The upper layer of a drum throne's cushion is what the player feels first, for hours at a time, and 5,000 are needed a year. It lies on a flat, firm foam disc 354 mm across, taken as datum, under a tight sewn cover whose outside is 356 mm across; the cover is 1 mm thick, doubled to 2 mm near its seam, which runs round the rim 16 mm above the datum on a 173 mm radius. A 150 kg player spreads about 21 kPa over the middle 300 mm, and the thighs move over the edge with every pedal stroke.

The firm layer below carries the weight, so this one can be soft and fairly thin: 31 mm at the middle. It is moulded in foam, because the domed top and rounded rim would be slow to cut from slab 5,000 times.

The underside is flat for gluing and 352 mm across, 2 mm inside the cover's outer face all round. That leaves room for the doubled cloth at the seam.

The top is flat out to about 90 mm from the centre, where the player sits. It then falls gently, 3 mm by a radius of about 145 mm, and more steeply to about 15 mm thick at the seam. The thighs meet a soft slope there instead of a corner, and the cover has a smooth crown to stretch over without wrinkles.

The model, in OpenSCAD:

```openscad
// Soft foam. Its underside, on the datum, is at z = 65; z = 0 is the underside of the board below the firm foam.

$fn = 360;

SEAT_D = 356;
SEAT_H = 98;
VINYL = 1;
SEAM_R = 173;
SEAM_H = 81;
STITCH = 7;
FLAT_R = 90;
CROWN_R = 145;
CROWN_DROP = 3;
BOARD_T = 15;
FIRM_H = 50;

ARC_STEPS = 24;

// Heading at the far end of an arc from p to q, given the heading at one end
function far_heading(p, heading, q) =
    2 * atan2(q.y - p.y, q.x - p.x) - heading;

// Points of the arc that leaves p along heading and ends at q, without p itself
function tangent_arc(p, heading, q) =
    let (chord = norm(q - p), turn = atan2(q.y - p.y, q.x - p.x) - heading)
    [for (i = [1:ARC_STEPS])
        let (a = turn * i / ARC_STEPS)
        p + chord * sin(a) / sin(turn) * [cos(heading + a), sin(heading + a)]];

// Half of the cushion's section above low, inset from the outline drawn here.
module cushion_section(inset, low) {
    r = SEAT_D / 2;
    flat_end = [FLAT_R, SEAT_H];
    crown = [CROWN_R, SEAT_H - CROWN_DROP];
    seam = [SEAM_R, SEAM_H];
    side = [r, SEAM_H - 2 * STITCH];

    // the axis and the low side start one inset outside, so the offset lands on them
    offset(delta = -inset)
        polygon(concat(
            [[-inset, SEAT_H], flat_end],
            tangent_arc(flat_end, 0, crown),
            tangent_arc(crown, far_heading(flat_end, 0, crown), seam),
            tangent_arc(seam, far_heading(seam, -90, side), side),
            [[r, low - inset], [-inset, low - inset]]
        ));
}

low = BOARD_T + FIRM_H;

rotate_extrude()
    cushion_section(2 * VINYL, low);
```
